Each of a cabinet heater's five terminals needs one, 100,000 a year. It joins a field wire to up to two push-on receptacles (4.8 × 0.8 mm) above the pole, at 1.8 A.

Depths count from the pole's rear face, heights from its entry face.

- Pocket: 1 to 15 mm deep; floor 5.6 mm high, 3 mm at the rear; ceiling 22.5 mm, or 17 mm beyond a depth of 9.5 mm. A 3 mm slot at 8 mm depth leads out through the 24 mm high top.
- Wire: rises 12.75 mm deep, 4 mm off the side wall.
- Leaf spring: 5.4 mm wide on that line, braced from 1.8 to 14.2 mm deep, its back 3 to 22.3 mm high. A 50 N pull presses the wire forward with up to 50 × tan 55° = 71 N.
- Button's stem: slides 6.8 mm off the side wall.

The air may be damp.

Spring and wire push apart with up to 71 N. If the pole's plastic took that force, it could creep and the grip could fade. The contact is therefore a channel: the spring's back bears on one flange, the wire on the other, and the web between them closes the loop in metal.

- **Flanges:** 12.4 mm apart inside and 6.7 mm deep, which backs the leaf's full width and clears the button by 0.1 mm. The front one ends under the pocket's lower ceiling. A tongue on the rear one reaches down behind the spring's bow.
- **Neck:** 3 × 0.8 = 2.4 mm², or 0.75 A/mm² at 1.8 A. The wider web below it catches under the ceiling when a receptacle is pulled off.
- **Tabs:** two, 4.8 × 0.8 mm and 7 mm long, with detent holes. They stand 2.6 mm apart on a yoke that clears the pole by 0.3 mm.

It is stamped from 0.8 mm brass C260, which conducts well and bends to a 0.7 mm inside radius. Tin keeps the joints clean in damp air.

CAD program (OpenSCAD, mm):

```openscad
// Contact. A channel that takes both the spring's back and the wire, under a yoke with two tabs.
// x = 0 is the pocket's side wall, with the pocket at -x; y = 0 lies 8 mm deep, with the pole's rear at +y; z = 0 is the entry face.

$fn = 96;

eps = 0.01;
PLAY = 0.2;  // of moulded fits
POLE_D = 16;
POLE_H = 24;
POLE_WALL = 1;
POLE_FLOOR = 4;
// levels of the pole's pocket
LEAF_SEAT = 3;
DECK = 5.6;
WIRE_STOP = 17;
CEILING = 22.5;
LEAF_W = 5.4;
CONTACT_T = 0.8;
CONTACT_R = 0.7;
NECK = 3;
YOKE = 2.5;
// quick-connect tabs 4.8 x 0.8 to IEC 61210
TAB = 4.8;
TAB_L = 7;
TAB_PITCH = 7.4;
DETENT = 1.4;
DETENT_AT = 3.3;
POLE_FRONT = POLE_D - POLE_WALL;
TAB_Z = POLE_H + 0.3 + YOKE;

t = CONTACT_T;
wide = POLE_FRONT - POLE_WALL;
deep = LEAF_W / 2 + POLE_FLOOR;

// A rectangle from u0 to u1 and v0 to v1.
module span(u0, u1, v0, v1) {
    polygon([[u0, v0], [u1, v0], [u1, v1], [u0, v1]]);
}

// A rectangle from x = -length to x = 0, centred on y, with its corners at x = 0 rounded.
module round_front(length, width, r) {
    hull() {
        span(-length, -length + 1, -width / 2, width / 2);
        for (s = [-1, 1])
            translate([-r, s * (width / 2 - r)]) circle(r);
    }
}

module section() {
    difference() {
        round_front(deep, wide, CONTACT_R + t);
        translate([-t, 0]) round_front(2 * wide, wide - 2 * t, CONTACT_R);
    }
}

module channel() {
    difference() {
        translate([0, 0, DECK + 0.1])
            linear_extrude(CEILING - DECK - PLAY) section();
        translate([-deep - eps, -wide, WIRE_STOP - 0.1])
            cube([deep + 2 * eps, wide - NECK / 2, CEILING - WIRE_STOP + 0.1]);
    }
}

// tongue behind the spring's bow
module tongue() {
    translate([0, 0, LEAF_SEAT + 0.1])
        linear_extrude(DECK - LEAF_SEAT + eps)
            span(-deep, -t - CONTACT_R - 0.5, wide / 2 - t, wide / 2);
}

module tab() {
    c = 0.8;
    difference() {
        polygon([
            [-TAB / 2, -eps], [TAB / 2, -eps],
            [TAB / 2, TAB_L - c], [TAB / 2 - c, TAB_L],
            [-TAB / 2 + c, TAB_L], [-TAB / 2, TAB_L - c]
        ]);
        translate([0, TAB_L - DETENT_AT]) circle(DETENT / 2);
    }
}

module tabs() {
    translate([-t, 0, 0]) rotate([90, 0, 90]) linear_extrude(t) {
        for (s = [-1, 1])
            translate([s * TAB_PITCH / 2, TAB_Z]) tab();
        span(-(TAB_PITCH + TAB) / 2, (TAB_PITCH + TAB) / 2, TAB_Z - YOKE, TAB_Z);
        span(-NECK / 2, NECK / 2, WIRE_STOP, TAB_Z);
    }
}

union() {
    channel();
    tongue();
    tabs();
}
```
